A ceramic ball at each end of a positioner's leg needs a stud that joins it to the leg and passes all the leg's thrust.

Measured from the ball's centre, z toward the leg:
- The ball has a blind 4 mm hole with its floor at z = −3, and a 2.05 mm cross hole at z = 0. The stud is bonded into the ball; only lower joints also get a 2 mm pin through the cross hole.
- The leg's socket is 5 H7 with a flat floor at z = 22. It begins at z = 12 in lower joints and 8.3 in upper ones.
- An M3 set screw bears on the stud from the side, at z = 16.5 in lower joints and 13.8 in upper ones. The stud must still pull out after clamping.
- The retainer round the ball has a 7.9 mm throat at z = 3.2, opening to 11 mm at z = 5.5. The stud swings 25° without touching it.
- Thrust: 140 N at peak.
- Quantity: 720 a year, for dry indoor use.

Swing decides the neck. At 25° a 5 mm shank would reach 4.2 mm sideways at the throat, whose radius is 3.95 mm. A 3.96 mm neck reaches 3.7 mm and also fits the ball's hole. It runs to z = 6.5 and widens to 4.98 mm by z = 7.5, where it stays clear of the retainer's top.

The weakest section is the neck at the cross hole, with about 4.6 mm² left. The peak thrust gives 140 / 4.6 = 30 MPa there, which is low for 42CrMo4. I choose that steel pre-hardened, so the set screw marks it little and no heat treatment follows turning. Blackening is enough in dry air.

A groove 3 mm wide and 4.6 mm across lies under the lower set screw. The screw's burr stays below the fitted diameter, so the stem still draws out. The upper screw bears on the plain shank, where a burr may drag as the stem comes out; that is to be tested. The far end has a 0.7 mm chamfer to lead it into the socket.

CAD program (FreeCAD, mm):

```python
"""Ball stem."""

import FreeCAD as App
import Part
from FreeCAD import Vector

EDGE = 0.3
BALL_HOLE_D = 4
BALL_HOLE_Z = -3
STEM_D, STEM_NECK_D, STEM_L = 5, BALL_HOLE_D - 0.04, 22
STEM_GROOVE_D, STEM_GROOVE_W = 4.6, 3  # where the foot's set screw bears
PIN_HOLE_D = 2.05
FOOT_SET_Z = 16.5

STEM_FIT_D = STEM_D - 0.02
STEM_OUTSIDE = [
    (STEM_NECK_D / 2 - EDGE, BALL_HOLE_Z),
    (STEM_NECK_D / 2, BALL_HOLE_Z + EDGE),
    (STEM_NECK_D / 2, 6.5),
    (STEM_FIT_D / 2, 7.5),
    (STEM_FIT_D / 2, FOOT_SET_Z - STEM_GROOVE_W / 2),
    (STEM_GROOVE_D / 2, FOOT_SET_Z - STEM_GROOVE_W / 2),
    (STEM_GROOVE_D / 2, FOOT_SET_Z + STEM_GROOVE_W / 2),
    (STEM_FIT_D / 2, FOOT_SET_Z + STEM_GROOVE_W / 2),
    (STEM_FIT_D / 2, STEM_L - 0.7),
    (STEM_FIT_D / 2 - 0.7, STEM_L),
]

points = [Vector(0, r, z) for r, z in [(0, BALL_HOLE_Z), *STEM_OUTSIDE, (0, STEM_L), (0, BALL_HOLE_Z)]]
stem = Part.Face(Part.makePolygon(points)).revolve(Vector(0, 0, 0), Vector(0, 0, 1), 360)
pin_hole = Part.makeCylinder(PIN_HOLE_D / 2, 2 * STEM_D, Vector(-STEM_D, 0, 0), Vector(1, 0, 0))

result = stem.cut(pin_hole)
Part.show(result)
```
